- What it does: turns the track belt round at the end away from the drive, on a small sand crawler.
- Datum: the idler's axis and its middle plane.
- Belt: open links of 13 mm pitch. Round the idler they form part of a nine-sided figure whose flats lie 15.26 mm from the axis. The flats reach from 15.5 to 27.5 mm either side of the middle.
- Guide horns on the links stand 13.4 to 15.1 mm either side of the middle and reach in to 13.6 mm from the axis.
- Axle: 5 mm, ground, turning with the idler in two ball bearings. Their inner rings are 7.6 mm outside and face the idler 32 mm either side of the middle.
- Belt force: up to 310 N in all.
- Sand falls in constantly; up to 60 °C.
- Four are needed a year.

Sand that is caught between belt and wheel would lift the belt, so the idler is mostly open: two narrow treads on a thin hub, with five spokes each. Laser-sintered PA12 gives this shape in one piece without a mould.

The treads are 30.4 mm across, 0.06 mm under the belt's flats. They are 11 mm wide and start 16 mm from the middle, so the horns run between them with 0.9 mm to spare and keep the belt on. At most 155 N falls on a tread; if a single 3 × 3 mm spoke bore it all, it would see 17 MPa.

The hub reaches to 0.15 mm from both inner rings, with noses of 7.4 mm that touch nothing else. It thus locates the idler without collars or grooves between the bearings. The bore is reamed to 4.95 mm for a press fit, and relieved in the middle 32 mm so that it grips near its ends.

CAD program (build123d, mm):

```python
"""Idler."""

from build123d import *

WALL = 1.5  # printed shells
PLAY = 0.2  # between printed pieces that push together
SMALL_BORE = 5
SMALL_RACE = 7.6
SMALL_W = 4
SMALL_FLANGE_W = 1
END_FLOAT = 0.15
PIN_L = 54
IDLER_D = 30.4
TREAD_W, ROLLER_HUB, ROLLER_BORE, ROLLER_SPOKES, SPOKE_W = 11, 9, 4.95, 5, 3
FRAME_IN, PLATE_T = 29, 6  # from the track's middle to a side plate
FRAME_OUT = FRAME_IN + PLATE_T
HUB_NOSE_D, HUB_END = SMALL_RACE - PLAY, FRAME_OUT + SMALL_FLANGE_W - SMALL_W - END_FLOAT  # a roller's hub reaches to both inner rings
Z = Vector(0, 0, 1)
ADD = Mode.ADD
CUT = Mode.SUBTRACT
BOTH = (-1, 1)
STANDING = (Align.CENTER, Align.CENTER, Align.MIN)


def span(width, middle=0):
    return middle - width / 2, middle + width / 2


def toward(point, way, x_dir=None):
    """The place at a point whose z axis looks along way."""
    return Location(Plane(origin=point, x_dir=x_dir, z_dir=way))


def block(xs, ys, zs, mode=ADD):
    with Locations((sum(xs) / 2, sum(ys) / 2, sum(zs) / 2)):
        Box(*(abs(b - a) for a, b in (xs, ys, zs)), mode=mode)


def rod(diameter, start, way, length, mode=ADD):
    with Locations(toward(start, way)):
        Cylinder(diameter / 2, length, align=STANDING, mode=mode)


def bore(diameter, mouth, way, depth, lead=0):
    """A hole from its mouth along way, with a lead-in or countersink."""
    rod(diameter, mouth, way, depth, CUT)
    if lead:
        with Locations(toward(mouth, way)):
            Cone(diameter / 2 + lead, diameter / 2, lead, align=STANDING, mode=CUT)


def outline(plane, points):
    with BuildSketch(plane) as sketch:
        with BuildLine():
            Polyline(*points, close=True)
        make_face()
    return sketch.sketch


def turned(points, axis=Axis.Z, mode=ADD):
    """A profile of (radius, place along the axis), revolved about Z or Y."""
    revolve(outline(Plane.XZ if axis == Axis.Z else Plane.XY, points), axis, mode=mode)


def tube(inner, outer, ends, axis=Axis.Z, mode=ADD):
    turned([(inner, ends[0]), (outer, ends[0]), (outer, ends[1]), (inner, ends[1])], axis, mode)


diameter = IDLER_D

half = PIN_L / 2
with BuildPart() as wheel:
    Cylinder(ROLLER_HUB / 2, 2 * (HUB_END - 1))
    Cylinder(HUB_NOSE_D / 2, 2 * HUB_END)
    for s in BOTH:
        middle = s * (half - TREAD_W / 2)
        tube(diameter / 2 - WALL, diameter / 2, span(TREAD_W, middle))
        with PolarLocations(0, ROLLER_SPOKES):
            block((0, (diameter - WALL) / 2), span(SPOKE_W), span(SPOKE_W, middle))
    for s in BOTH:
        bore(ROLLER_BORE, (0, 0, s * HUB_END), -s * Z, HUB_END, 0.3)
    Cylinder(SMALL_BORE / 2 + PLAY, 2 * (half - TREAD_W), mode=CUT)

result = wheel.part
```
